Ten leads and hoses, a bundle 44 mm across, pass up a steel tube in the base of a robot. The tube's bore is 54 mm and it is 148 mm long, with chamfered rims. Tube and leads are held together at the top, but below the tube the bundle twists by up to 165 degrees each way, all day, and rubs on whatever surrounds it. Design what protects it.

The part goes in from above after the tube is in place. A clamp plate then comes down over it, with its underside 2 mm above the tube's upper rim and at least 60 mm across; that plate can hold the part down. Plugs of 22 by 14 mm must also pass. There is free room below the tube. Expect 5 to 40 °C and some dust. We build 400 robots a year.

The sheaths need a smooth surface that slides dry, and acetal gives that. A turned sleeve from acetal tube is cheap enough at 400 a year to do without a mould.

Outside it is 53.8 mm, an easy slip fit in the 54 mm bore. Inside it is 50 mm, so the 44 mm bundle has 3 mm all round and the wall is still 1.9 mm.

A flange of 60 mm, 2 mm thick, fills the gap between the tube's rim and the clamp plate. That holds the sleeve down without screws or glue, and it lifts out once the plate is off.

The twisting happens at the lower end, so the sleeve runs 2 mm past the tube and no lead can reach the steel edge. Its mouth there opens from 50 to 52 mm over 3 mm. The upper mouth has a 1 mm chamfer.

CAD program (build123d, mm):

```python
"""J1 liner. Z is up from the floor under the robot: the tube's lower rim is at 84, its upper rim at 232."""

import math
from build123d import *

DRAFT = 1.5  # on sand castings
LEAD_IN = 0.5  # chamfer at the mouth of a seat
RING_LEAD, RING_ANGLE = 3, 20  # depth and angle of the lead-in for an O-ring
PITCH = {3: 0.5, 4: 0.7, 5: 0.8, 6: 1, 8: 1.25, 10: 1.5, 12: 1.75, 36: 1.5}


def facing(way, x=0, y=0, z=0):
    """The frame of a face at (x, y, z) that looks up, down, left, right, to the front or to the rear."""
    normal, across = {"up": ((0, 0, 1), (1, 0, 0)), "down": ((0, 0, -1), (1, 0, 0)), "left": ((0, 1, 0), (1, 0, 0)),
                      "right": ((0, -1, 0), (1, 0, 0)), "front": ((1, 0, 0), (0, 1, 0)), "rear": ((-1, 0, 0), (0, 1, 0))}[way]
    return Plane((x, y, z), across, normal).location


def taper(length, draft=DRAFT):
    return abs(length) * math.tan(math.radians(draft))


def turned(face, profile):
    """A body of revolution about a face's normal, from (diameter, height) points."""
    section = Face(Wire.make_polygon([(d / 2, 0, z) for d, z in profile]))
    return face * Solid.revolve(section, 360, Axis.Z)


def hole_profile(cut):
    d, depth = cut.d, cut.depth
    if cut.kind == "seat":
        return [(0, 0), (d + 2 * LEAD_IN, 0), (d, -LEAD_IN), (d, -depth), (0, -depth)]
    if cut.kind == "sealed":
        return [(0, 0), (d + 2 * taper(RING_LEAD, RING_ANGLE), 0), (d, -RING_LEAD), (d, -depth), (0, -depth)]
    if cut.kind == "pin":
        return [(0, 0), (d, 0), (d, -depth), (d - 0.2, -depth), (0, -depth - 0.3 * (d - 0.2))]
    if cut.kind in ("tap", "dowel"):
        core, floor = (round(d - PITCH[d], 1), depth + 3 * PITCH[d]) if cut.kind == "tap" else (d - 0.2, depth + 1)
        return [(0, 0), (d, 0), (d, -depth), (core, -depth), (core, -floor), (0, -floor - 0.18 * core * (core <= 25))]
    return [(0, 0), (d, 0), (d, -depth), (0, -depth)]


def machine(cuts):
    """Cuts the holes out of the part that is being built."""
    add([turned(cut.face * Pos(*spot), hole_profile(cut)) for cut in cuts for spot in cut.spots], mode=Mode.SUBTRACT)


J1_TUBE_D, J1_TUBE_BORE = 60, 54
MOTOR_DECK = 232
TRANSIT = facing("up", z=MOTOR_DECK + 2)
J1_LINER_BORE, J1_LINER_Z = 50, (82, TRANSIT.position.Z)  # it turns with the tube, and the clamp plate, whose underside is at TRANSIT, holds it down by its flange
J1_LINER = [(J1_LINER_BORE + 2, J1_LINER_Z[0]), (J1_TUBE_BORE - 0.6, J1_LINER_Z[0]), (J1_TUBE_BORE - 0.2, J1_LINER_Z[0] + 1), (J1_TUBE_BORE - 0.2, MOTOR_DECK), (J1_TUBE_D, MOTOR_DECK), (J1_TUBE_D, J1_LINER_Z[1]),
            (J1_LINER_BORE + 2, J1_LINER_Z[1]), (J1_LINER_BORE, J1_LINER_Z[1] - 1), (J1_LINER_BORE, J1_LINER_Z[0] + 3)]
profile = J1_LINER
cuts = ()

with BuildPart() as piece:
    with BuildSketch(Plane.XZ):
        Polygon(*((d / 2, z) for d, z in profile), align=None)
    revolve(axis=Axis.Z)
    if cuts:
        machine(cuts)

result = piece.part
```
